This is the middle of a steering servo's three-part case, and it sets the gear centres within 0.04 mm. From the middle of the case's underside (x towards the output, z up), it joins a bottom cover at z 3.2 and a 40.5 × 21 mm gear cover at 14.3, with 2 mm pegs at (−11, −7.7) and (2.5, 7.7) and 2 mm screws at (±18, ±8.2). It holds a 17 × 12 mm motor at (−10.3, 0), face at 13, nose 5 mm, whose 4.1 mm pinion reaches 16.3 and drives a gear at (−5.4, 3.7). It also holds 2 mm pins at (−11.4, 0), foot 17.1, and (−5.4, 3.7), foot 13.1; a 2.5 mm pin at (0.3, −2.8), foot 12.3; and a 12 × 3.5 mm bearing at (10.5, 0), from 11.5 up, loaded to 145 N. The motor's two M1.6 screws come down through the deck at (−6.7, −4.8) and (−14.0, 4.8). A potentiometer screws on below the bearing, with its 4.4 mm bush in the floor under the bearing and its ears up against z 7.1, on 1.7 mm screws at (10.5, ±7.5). A 0.8 mm control board lies on the bottom cover, from z 3.2 up, and this part keeps it down. The lead's grommet needs a notch 5.6 mm wide and 3.4 mm high in the end wall beside the output, from z 3.2 up. Yearly need: 20,000, for moulds without slides.

Gear centres must survive damp, so the material is PBT-GF30, which hardly swells. It is injection moulded with every locating seat undersize. The seats are then bored, from above in one set-up and the motor's from below, because moulding alone won't hold 0.04 mm.

A 1.3 mm deck carries everything. The first pin stands 1.1 mm from the motor's axis, right over its pinion, so a hood bridges the pinion. Its roof is 1 mm thick, 0.5 mm under the pin's foot, and its side is open where the first gear meshes. The room inside is 4.7 mm across and draws out through the nose hole, so no slide is needed.

The bearing sits in a cup sunk through the deck, with a floor of 0.8 to 1 mm. The potentiometer's screw bosses tie that cup to the side walls. One peg hole is round and the other is a slot along the line between them, so a small error in peg spacing can't jam the cover.

The model, in build123d:

```python
"""Middle body."""

from math import acos, asin, atan2, copysign, cos, degrees, dist, radians, sin
from typing import NamedTuple
from build123d import *

CASE_L = 40.5
CASE_W = 21
CORNER_R = 1.3
WALL = 1.2
DRAFT = 0.6
LOW_SEAM, HIGH_SEAM = 3.2, 14.3
SEAM_BEVEL = 0.2
BODY_INSET = 0.1  # the gear cover overhangs the middle body
LIP_PLAY = 0.05
SCREW_X, SCREW_Y = 18, 8.2
SCREW_CLEAR = 2.2
SCREW_BOSS_R = 2
PEGS = [(-11, -7.7), (2.5, 7.7)]  # they dowel the gear cover to the deck, in a hole and a slot
PEG_D = 2
PEG_PLAY = 0.02
PEG_SLOT = 0.3
SEAT_WALL = 0.9  # round each gear pin
DECK_Z, DECK_TOP = 13, HIGH_SEAM
DECK_HAUNCH, DECK_LIP_H, DECK_LIP_PLAY = 0.4, 0.6, 0.1
HOOD_D, HOOD_FLAT, HOOD_DRAFT = 7.6, 1.25, 3  # bridges the motor pinion and carries the far pin
HOOD_ROOM_D, HOOD_ROOF_Z, HOOD_TOP = 4.7, 16.6, 17.6
CRADLE_T, CRADLE_X, CRADLE_Z, CRADLE_PLAY = 1, -6.3, 8, 0.15  # curved wall round the motor
RIB_T, BOARD_RIB_X, BOARD_RIB_Y = 0.7, (0, 14.2), 7.6
CUP_FLOOR, SEAT_FLOOR = 0.8, 0.8  # under the lower bearing and under the centre pin
FLOOR = 1
BOTTOM_INSET = 0.2
LIP_T = 0.8


class Gear(NamedTuple):
    module: float
    teeth: int
    shift: float
    z: float  # underside of the teeth
    width: float
    bore: float
    backlash: float = 0.02  # by which its teeth are thinned

    @property
    def pitch_r(self):
        return self.module * self.teeth / 2

    @property
    def tip_r(self):
        return self.pitch_r + self.module * (1 + self.shift)

    @property
    def root_r(self):
        return self.tip_r - 2.25 * self.module

    @property
    def top(self):
        return self.z + self.width


FINE, COARSE, SHIFT, MOTOR_SHIFT = 0.3, 0.4, 0.3, 0.36  # modules, and the profile shifts of the small pinions
FAST_BACKLASH = 0.03
PIN_D, CENTRE_PIN_D = 2, 2.5  # the centre pin carries the last mesh, 79 N
FAST_PLAY, SLOW_PLAY = 0.03, 0.02  # on the pins; pressing a wheel on closes a bore by 0.01 at most
MOTOR_SHAFT_D = 1.5
MOTOR_PINION = Gear(FINE, 11, MOTOR_SHIFT, 14.5, 1.8, MOTOR_SHAFT_D, FAST_BACKLASH)
WHEEL_1 = Gear(FINE, 30, -MOTOR_SHIFT, 15.2, 1, 3.2, FAST_BACKLASH)
PINION_1 = Gear(FINE, 12, SHIFT, WHEEL_1.top, 3.2, PIN_D + FAST_PLAY, FAST_BACKLASH)
WHEEL_2 = Gear(FINE, 35, -SHIFT, 17.9, 1.2, 3.5, FAST_BACKLASH)
HAT_Z = 19.4
PINION_3 = Gear(FINE, 19, 0, 19.45, 2.65, PIN_D + SLOW_PLAY)
PINION_4 = Gear(COARSE, 13, SHIFT, 15.1, 4.6, CENTRE_PIN_D + SLOW_PLAY)
WHEEL_4 = Gear(FINE, 39, 0, PINION_4.top, 2.1, 4.65)
OUTPUT_WHEEL = Gear(COARSE, 40, -SHIFT, 15.3, 4, 0)
STUB_PROUD = 0.1
LEAD_IN = 0.3
MOUTH_FLARE = 0.15
PIN_LEAD_IN = 0.15
OUTPUT = (10.5, 0)
FAR = (-11.4, 0)
SIDE_ANGLE = 32


def polar(centre, radius, angle):
    return centre[0] + radius * cos(radians(angle)), centre[1] + radius * sin(radians(angle))


def bearing_to(a, b):
    return degrees(atan2(b[1] - a[1], b[0] - a[0]))


def centre_pin_place():
    """Where gear 4 meshes with both gear 3 and the output gear."""
    to_gear_4, to_output = PINION_3.pitch_r + WHEEL_4.pitch_r, dist(SIDE, OUTPUT)
    last = PINION_4.pitch_r + OUTPUT_WHEEL.pitch_r
    corner = degrees(acos((to_gear_4**2 + to_output**2 - last**2) / (2 * to_gear_4 * to_output)))
    return polar(SIDE, to_gear_4, bearing_to(SIDE, OUTPUT) - corner)


SIDE = polar(FAR, PINION_1.pitch_r + WHEEL_2.pitch_r, SIDE_ANGLE)
CENTRE = centre_pin_place()
FIRST_CENTRES = MOTOR_PINION.pitch_r + WHEEL_1.pitch_r
MOTOR_ANGLE = degrees(asin(SIDE[1] / FIRST_CENTRES))  # from the motor, on the centre line, to the side pin
MOTOR_AT = polar(SIDE, -FIRST_CENTRES, MOTOR_ANGLE)
FAR_PIN_L = 9
CENTRE_PIN_L = 13
PIN_TOP, CENTRE_PIN_TOP = 26.1, 25.3
FAR_PIN_Z = PIN_TOP - FAR_PIN_L
CENTRE_PIN_Z = CENTRE_PIN_TOP - CENTRE_PIN_L
PIN_PRESS = 0.02
LOWER_BEARING, LOWER_BEARING_Z = (8, 12, 3.5), 11.5  # MR128: bore, outside, width
LOWER_BEARING_TOP = LOWER_BEARING_Z + LOWER_BEARING[2]
BEARING_PRESS = 0.03
RELIEF_D, RELIEF_H = 10.4, 0.2  # clears the lower bearing's inner ring
MOTOR_D = 17
MOTOR_NOSE_D = 5
MOTOR_NOSE_PLAY = 0.02
MOTOR_SCREW_R = 6
MOTOR_SCREW_CLEAR = 1.8
CUP_Z = LOWER_BEARING_Z - RELIEF_H - CUP_FLOOR
POT_BUSH_D = 4.4
POT_EAR_Y = 7.5
POT_EAR_Z = 7.1
POT_BOSS_D = 3.4
POT_PILOT_D = 1.5
POT_PILOT_L = 4.8
BOARD_T = 0.8
BOARD_PLAY = 0.15
GROMMET_W = 5.6
GROMMET_H = 3.4
SCREWS = [(sx * SCREW_X, sy * SCREW_Y) for sx in (-1, 1) for sy in (-1, 1)]
MOTOR_SCREWS = [polar(MOTOR_AT, MOTOR_SCREW_R, MOTOR_ANGLE + a) for a in (-90, 90)]
POT_SCREWS = [(OUTPUT[0], s * POT_EAR_Y) for s in (-1, 1)]
BODY_L, BODY_W = CASE_L - 2 * BODY_INSET, CASE_W - 2 * BODY_INSET
BOTTOM_L, BOTTOM_W = CASE_L - 2 * BOTTOM_INSET, CASE_W - 2 * BOTTOM_INSET
MOUTH_L, MOUTH_W = BOTTOM_L - 2 * FLOOR, BOTTOM_W - 2 * FLOOR  # inside, at the low seam
ON_BASE = (Align.CENTER, Align.CENTER, Align.MIN)


def corner_plan(radius):
    """The case's four corners, each out to a radius round its screw."""
    reach = 4
    with BuildSketch(mode=Mode.PRIVATE) as plan:
        with GridLocations(2 * SCREW_X + reach, 2 * SCREW_Y + reach, 2, 2):
            RectangleRounded(reach + 2 * radius, reach + 2 * radius, radius)
    return plan.sketch


def room_plan(length, width, boss_r):
    """The inside of the case: a rectangle less the screw bosses."""
    with BuildSketch(mode=Mode.PRIVATE) as plan:
        Rectangle(length, width)
        add(corner_plan(boss_r), mode=Mode.SUBTRACT)
    return plan.sketch


def half_section(corners, base=0.0):
    """Half of a round piece's section, from (diameter, height) corners; base is the height of its origin."""
    with BuildSketch(Plane.XZ, mode=Mode.PRIVATE) as half:
        with BuildLine():
            Polyline([(d / 2, z - base) for d, z in corners], close=True)
        make_face()
    return half.sketch


def drafted(plan, z_from, z_to, angle=DRAFT):
    """A plan extruded between two heights. It narrows towards z_to; with a negative angle it widens."""
    start = Plane((0, 0, z_from), z_dir=(0, 0, z_to - z_from))
    with BuildPart(mode=Mode.PRIVATE) as prism:
        for face in plan.faces():
            solid = Solid.extrude(Pos(0, 0, z_from) * face, (0, 0, z_to - z_from))
            add(solid.draft(solid.faces().filter_by(Plane.XY, reverse=True), start, angle))
    return prism.part


def strip(x0, x1, y0, y1):
    return Pos((x0 + x1) / 2, (y0 + y1) / 2) * Face(Wire.make_rect(abs(x1 - x0), abs(y1 - y0)))


def disc(place, d):
    return Pos(*place) * Face(Wire.make_circle(d / 2))


def rounded_plan(length, width, radius):
    with BuildSketch(mode=Mode.PRIVATE) as plan:
        RectangleRounded(length, width, radius)
    return plan.sketch


DECK_SEATS = (  # the side pin's seat runs through the deck
    (FAR, PIN_D - PIN_PRESS, HAT_Z - STUB_PROUD, FAR_PIN_Z),
    (SIDE, PIN_D - PIN_PRESS, WHEEL_1.z - STUB_PROUD, DECK_Z),
    (CENTRE, CENTRE_PIN_D - PIN_PRESS, PINION_4.z, CENTRE_PIN_Z),
)
DECK_POCKET = (OUTPUT, LOWER_BEARING[1] - BEARING_PRESS, LOWER_BEARING_TOP, LOWER_BEARING_Z)


def seat_room(place, d, mouth, floor, stock, lead_in=PIN_LEAD_IN):
    """A flat-bottomed seat with a flared mouth; stock is what the mould leaves a side for boring it"""
    way, flare = copysign(1, floor - mouth), d + 2 * min(lead_in, MOUTH_FLARE)
    corners = [(0, mouth), (flare, mouth), (d, mouth + way * lead_in), (d, floor), (0, floor)]
    if stock:
        corners[2:4] = [(d - 2 * stock, mouth + way * lead_in * (1 + stock / MOUTH_FLARE)), (d - 2 * stock, floor)]
    with BuildPart(mode=Mode.PRIVATE) as room:
        revolve(half_section(corners), Axis.Z)
    return Pos(*place) * room.part


def hood():
    """A bridge over the motor pinion, open towards gear 1"""
    with BuildSketch() as plan:
        Circle(HOOD_D / 2)
        split(bisect_by=Plane.YZ.offset(HOOD_FLAT), keep=Keep.BOTTOM)
    return Location((*MOTOR_AT, 0), MOTOR_ANGLE) * drafted(plan.sketch, DECK_TOP, HOOD_TOP, HOOD_DRAFT)


def body_room():
    """The room under the deck, with the motor's cradle, the bearing's cup, the potentiometer's bosses and the board's ribs"""
    cradle_r, side = MOTOR_D / 2 + CRADLE_PLAY, BODY_W / 2
    with BuildSketch() as cradle:
        with Locations(MOTOR_AT):
            Circle(cradle_r + CRADLE_T)
        add(strip(-CASE_L, CRADLE_X, -side - 1, side + 1), mode=Mode.SUBTRACT)
        add(strip(CRADLE_X, CRADLE_X + CRADLE_T, -side, side))
    with BuildSketch() as bosses:  # they also tie the cup to the side walls
        with GridLocations(0, 2 * side, 1, 2):
            SlotCenterToCenter(2 * (side - POT_EAR_Y), POT_BOSS_D, rotation=90)
    with BuildPart() as room:
        add(drafted(room_plan(MOUTH_L, MOUTH_W, SCREW_BOSS_R), LOW_SEAM, DECK_Z))
        chamfer(room.edges().group_by(Axis.Z)[-1], DECK_HAUNCH)
        add(drafted(cradle.sketch, DECK_Z, CRADLE_Z), mode=Mode.SUBTRACT)
        add(drafted(disc(CENTRE, CENTRE_PIN_D + 2 * SEAT_WALL), DECK_Z, CENTRE_PIN_Z - SEAT_FLOOR), mode=Mode.SUBTRACT)
        add(drafted(disc(MOTOR_AT, 2 * cradle_r) & strip(CRADLE_X - 1, 0, -side, side), DECK_Z, LOW_SEAM, -DRAFT))
        add(drafted(disc(OUTPUT, LOWER_BEARING[1] + 2 * WALL), DECK_Z, CUP_Z), mode=Mode.SUBTRACT)
        add(drafted(Pos(*OUTPUT) * bosses.sketch, DECK_Z, POT_EAR_Z), mode=Mode.SUBTRACT)
        for x in BOARD_RIB_X:
            for s in (-1, 1):
                rib = strip(x - RIB_T / 2, x + RIB_T / 2, s * BOARD_RIB_Y, s * side)
                add(drafted(rib, LOW_SEAM + BOARD_T + BOARD_PLAY, DECK_Z, -DRAFT), mode=Mode.SUBTRACT)
    return room.part


def deck_lips():
    """They stand inside the gear cover's walls and shut the seam against dust; the pegs locate the cover"""
    x, y = CASE_L / 2 - WALL - DECK_LIP_PLAY, CASE_W / 2 - WALL - DECK_LIP_PLAY
    long, short = (reach - SCREW_BOSS_R - DECK_LIP_PLAY for reach in (SCREW_X, SCREW_Y))
    with BuildSketch(mode=Mode.PRIVATE) as plan:
        for s in (-1, 1):
            add([strip(-long, long, s * (y - LIP_T), s * y), strip(s * (x - LIP_T), s * x, -short, short)])
        with Locations(*PEGS):
            Rectangle(2 * PEG_D, 2 * PEG_D, mode=Mode.SUBTRACT)
    return drafted(plan.sketch, DECK_TOP, DECK_TOP + DECK_LIP_H, HOOD_DRAFT)


stock = 0

with BuildPart() as body:
    add(drafted(rounded_plan(BODY_L, BODY_W, CORNER_R), HIGH_SEAM, LOW_SEAM))
    chamfer(body.edges().group_by(Axis.Z)[0], SEAM_BEVEL)
    # lips, the rim of the bearing's cup, hood and gear bosses
    add(deck_lips())
    add(drafted(disc(OUTPUT, LOWER_BEARING[1] + 2 * WALL), DECK_TOP, LOWER_BEARING_TOP))
    add(hood())
    for (place, d, mouth, _), foot in zip(DECK_SEATS, (HOOD_TOP, DECK_TOP, DECK_TOP)):
        add(drafted(disc(place, d + 2 * SEAT_WALL), foot, mouth))
    add(body_room(), mode=Mode.SUBTRACT)
    # seats of the pins, the lower bearing and the cover's pegs
    for pin_seat in DECK_SEATS:
        add(seat_room(*pin_seat, stock), mode=Mode.SUBTRACT)
    add(seat_room(*DECK_POCKET, stock, LEAD_IN), mode=Mode.SUBTRACT)
    with BuildSketch(Plane.XY.offset(DECK_TOP)):
        peg_hole = PEG_D + PEG_PLAY - 2 * stock
        with Locations(PEGS[0]):
            Circle(peg_hole / 2)
        with Locations(PEGS[1]):
            SlotCenterToCenter(PEG_SLOT, peg_hole, rotation=bearing_to(*PEGS))
    extrude(amount=DECK_Z - DECK_TOP, mode=Mode.SUBTRACT)
    # seats and screw holes of motor and potentiometer
    with Locations((*MOTOR_AT, DECK_Z)):
        Cylinder((MOTOR_NOSE_D + MOTOR_NOSE_PLAY) / 2 - stock, DECK_TOP - DECK_Z, align=ON_BASE, mode=Mode.SUBTRACT)
    add(drafted(disc(MOTOR_AT, HOOD_ROOM_D), DECK_TOP, HOOD_ROOF_Z), mode=Mode.SUBTRACT)
    with Locations(*[(*p, DECK_Z) for p in MOTOR_SCREWS]):
        Cylinder(MOTOR_SCREW_CLEAR / 2, DECK_TOP - DECK_Z, align=ON_BASE, mode=Mode.SUBTRACT)
    with Locations((*OUTPUT, LOWER_BEARING_Z)):
        CounterBoreHole((POT_BUSH_D + LIP_PLAY) / 2, RELIEF_D / 2, RELIEF_H, LOWER_BEARING_Z - CUP_Z)
    for place in POT_SCREWS:
        add(drafted(disc(place, POT_PILOT_D), POT_EAR_Z, POT_EAR_Z + POT_PILOT_L), mode=Mode.SUBTRACT)
    for place in SCREWS:
        add(drafted(disc(place, SCREW_CLEAR), HIGH_SEAM, LOW_SEAM, -DRAFT), mode=Mode.SUBTRACT)
    notch = strip(MOUTH_L / 2 - 1, CASE_L, -GROMMET_W / 2, GROMMET_W / 2)  # for the grommet
    add(drafted(notch, LOW_SEAM + GROMMET_H, LOW_SEAM, -DRAFT), mode=Mode.SUBTRACT)

result = body.part
```
